At the tip of an M6 x 1 steel bolt, this piece passes the bolt's thrust of up to 151 N to a soft piston in a paste barrel. The bolt's end is flat, with a 0.6 mm chamfer. The piston offers a conical seat, 3.9 to 8.1 mm across, whose face rises outward at 34 degrees from flat. The seat's mid-circle lies 4.9 mm below the mouth of a cup that is 14.4 mm wide there and 13 mm wide near the seat. The bolt turns while it pushes and leans up to 12 degrees from the bore, which is 15.3 mm at its narrowest. When the bolt is backed off, the piston must stay behind. After a refill, the loose bolt has to find the barrel's mouth again. Yearly need: 100,000, fitted by hand.

Turning, leaning and letting go all point to a ball that only rests on the seat. A 10.8 mm ball touches a 34 degree cone on a 6 mm circle, the middle of the seat. The round nose also leads the bolt into the barrel. Its tip is cut to a flat 2.9 mm across, which takes the gate and stays inside the contact circle at 12 degrees of lean.

The piece is moulded in PA6, tough enough to be screwed onto a steel thread and smooth against a soft piston. It is 10 mm long. The plain hole is 5.6 mm in diameter, so the bolt's crests bed in the nylon and no internal thread is moulded. At 7.5 mm deep the bolt's tip meets a 2.5 mm floor, which takes the thrust at 151 N / 18 mm² = 8.4 MPa. A chamfer at the hole's mouth starts the bolt straight.

The model, in CadQuery:

```python
"""Pusher."""

from math import radians, sqrt, tan
import cadquery as cq

DRAFT = 1
CORE_DRAFT = 0.6
BLEND = 0.4
BOLT_PITCH = 1
BOLT_CHAMFER = 0.6 * BOLT_PITCH
PUSHER_D = 10.8
PUSHER_EDGE = 0.6
PUSHER_L, NOSE_FLAT = 10, 0.2  # a short ball nose finds the barrel's mouth and rocks in the piston
PUSHER_HOLE, PUSHER_GRIP = 5.6, 7.5  # tight on the thread's crests, with the bolt's tip on the hole's floor
BALL_DEPTH = PUSHER_L + NOSE_FLAT - PUSHER_D / 2
SLOPE, CORE_SLOPE = (tan(radians(angle)) for angle in (DRAFT, CORE_DRAFT))

ball = PUSHER_D / 2
nose = sqrt(ball**2 - (PUSHER_L - BALL_DEPTH) ** 2)
pusher = (
    cq.Workplane("XZ")
    .lineTo(ball - BALL_DEPTH * SLOPE, 0)
    .lineTo(ball, -BALL_DEPTH)
    .threePointArc((ball * sqrt(0.5), -BALL_DEPTH - ball * sqrt(0.5)), (nose, -PUSHER_L))
    .lineTo(0, -PUSHER_L)
    .close()
    .revolve(360, (0, 0), (0, 1))
    .faces(">Z")
    .edges()
    .fillet(PUSHER_EDGE)
)

# Cored hole, with a lead-in for the bolt
hole = PUSHER_HOLE / 2
floor = (hole - PUSHER_GRIP * CORE_SLOPE, -PUSHER_GRIP)
core = (
    cq.Workplane("XZ")
    .polyline([(0, 0), (0, -PUSHER_GRIP), floor, (hole, -BOLT_CHAMFER), (hole + BOLT_CHAMFER, 0)])
    .close()
    .revolve(360, (0, 0), (0, 1))
    .faces("<Z")
    .edges()
    .fillet(BLEND / 2)
)

result = pusher.cut(core)
```
